Cardboard dust must stay out of a chain housing worn at the hip, at the joint between its metal chassis and its plastic cover. With the hip axis as datum, the chassis wall is 2 mm thick and runs round the hip at 41 mm radius, through hollow 60 mm arcs centred 52 mm along, then along both sides 32.5 mm from the centre line; the cover ends 206 mm along, where it meets a round metal cap of 32.5 mm radius centred at 218 mm. Stops in the cover leave a 1 mm gap above the wall. The cover's edge stands 0.8 mm inside the wall's outer face and 0.3 mm clear of the cap, and the seal is glued under it. Along the cap's face no wall lies below the cover. The cover comes off for chain service, and 400 seals are needed a year.

Two different joints need sealing: a flat gap over the wall and a round face at the cap. One strip of soft urethane foam, laser-cut to the outline, does both.

It is 1.5 mm thick, so the 1 mm gap squeezes it by a third. The cover's stops set that squeeze, not the screws. Along the wall the strip is 1.6 mm wide: it starts 0.4 mm inside the outer edge, so that it does not bulge past the wall, and ends flush with the wall's inner face. The cover's edge is set in further, so the outer 0.4 mm of foam shows beside it unsqueezed, and the other 1.2 mm does the sealing.

At the cap the edge is cut to 32 mm radius, 0.5 mm smaller than the cap. The strip is 2 mm wide there, and the cap pushes its edge back by a quarter of that as the cover goes on. Nothing stands behind the foam, so only its glue to the cover holds it against the cap, and it must be glued all along this arc.

On each side the strip runs on in a tail, 1.5 mm past the end of the cover. At 206 mm, where the cover ends, the cap's edge is 30.2 mm from the centre line and the wall's inner face 30.5 mm. On one side a screw boss fills the space between them; on the other a strip that ended with the cover would leave a slit 0.3 mm wide and 0.8 mm long open to dust. The tail covers it and ends 0.7 mm beyond. With a tail on both sides, the strip can be glued on either way up.

No cover presses on the tails. But the foam is 0.5 mm thicker than the gap, so the wall bends them up and they bear on it, while the cap pushes on their edge. Even if the cap pushes a tail out whole, it stands only 0.1 mm past the wall. A tail can catch on the cap as the cover goes on, so both must be pressed down with a finger afterwards.

The foam is soft, about 25 kPa at a quarter of squeeze, because a thin printed cover would bow between its screws under a stiff seal.

The part in OpenSCAD (millimetres):

```openscad
// Cover gasket.

$fn = 360;

HOUSING_BEND = 23;
CHAIN_CENTRES = 218;  // hip axis to motor axis, which is the cap's centre
TUBE_CENTRES = 65;  // motor axis to the centre of the housing's round rear end
HIP_R = 41;
WAIST_R = 32.5;
REAR_R = 26;
NECK_X = 52;
NECK_BLEND = 60;
BEND_BLEND = 20;
COVER_INSET = 0.8;
COVER_END = 206;
GASKET_T = 1.5;
GASKET_NIP = 0.5;
GASKET_INSET = [0.4, 2];
GASKET_TAIL = 1.5;  // past the end of the cover, over the slit between cap and wall

function polar(r, angle, centre = [0, 0]) = centre + r * [cos(angle), sin(angle)];

// Remainder with the sign of m
function wrap(a, m) = a - m * floor(a / m);

// Angle of the normal to the tangent from circle a to circle b
function normal(a, b) =
    atan2(b.y - a.y, b.x - a.x) - acos((a[2] - b[2]) / norm([b.x - a.x, b.y - a.y]));

// A band drawn anticlockwise round circles [x, y, r]; r < 0 presses from outside:
// for each its centre, r, first angle and sweep.
function tangents(circles) =
    let (n = len(circles),
         normals = [for (k = [0 : n - 1]) normal(circles[k], circles[(k + 1) % n])])
    [for (k = [0 : n - 1])
        let (c = circles[k], first = normals[(k + n - 1) % n])
        [[c.x, c.y], c[2], first, wrap(normals[k] - first, c[2] < 0 ? -360 : 360)]];

module outline(arcs) {
    polygon([for (arc = arcs)
        let (steps = max(2, ceil(abs(arc[3]) * $fn / 360)))
        for (i = [0 : steps]) polar(arc[1], arc[2] + arc[3] * i / steps, arc[0])]);
}

module band_round(circles, inset = 0) {
    outline(tangents([for (c = circles) [c.x, c.y, c[2] - inset]]));
}

module span(xs, ys) {
    translate([xs[0], ys[0]]) square([xs[1] - xs[0], ys[1] - ys[0]]);
}

function about(width) = [-width / 2, width / 2];

MOTOR = [CHAIN_CENTRES, 0];
REAR = polar(TUBE_CENTRES, -HOUSING_BEND, MOTOR);

CROOK_X = CHAIN_CENTRES
    - (WAIST_R + BEND_BLEND) * tan((HOUSING_BEND - asin((WAIST_R - REAR_R) / TUBE_CENTRES)) / 2);
HOUSING = [
    [0, 0, HIP_R],
    [NECK_X, -WAIST_R - NECK_BLEND, -NECK_BLEND],
    [CROOK_X, -WAIST_R - BEND_BLEND, -BEND_BLEND],
    [REAR.x, REAR.y, REAR_R],
    [CHAIN_CENTRES, 0, WAIST_R],
    [NECK_X, WAIST_R + NECK_BLEND, -NECK_BLEND]
];

module cover_plan(inset) {
    difference() {
        intersection() {
            band_round(HOUSING, inset);
            span([-HIP_R, COVER_END + COVER_INSET - inset], about(3 * HIP_R));
        }
        translate(MOTOR) circle(d = 2 * (WAIST_R + inset) - 1);
    }
}

linear_extrude(GASKET_T)
    difference() {
        intersection() {
            band_round(HOUSING, GASKET_INSET[0]);
            span([-HIP_R, COVER_END + GASKET_TAIL], about(3 * HIP_R));
        }
        translate(MOTOR) circle(WAIST_R - GASKET_NIP);
        cover_plan(GASKET_INSET[1]);
    }
```
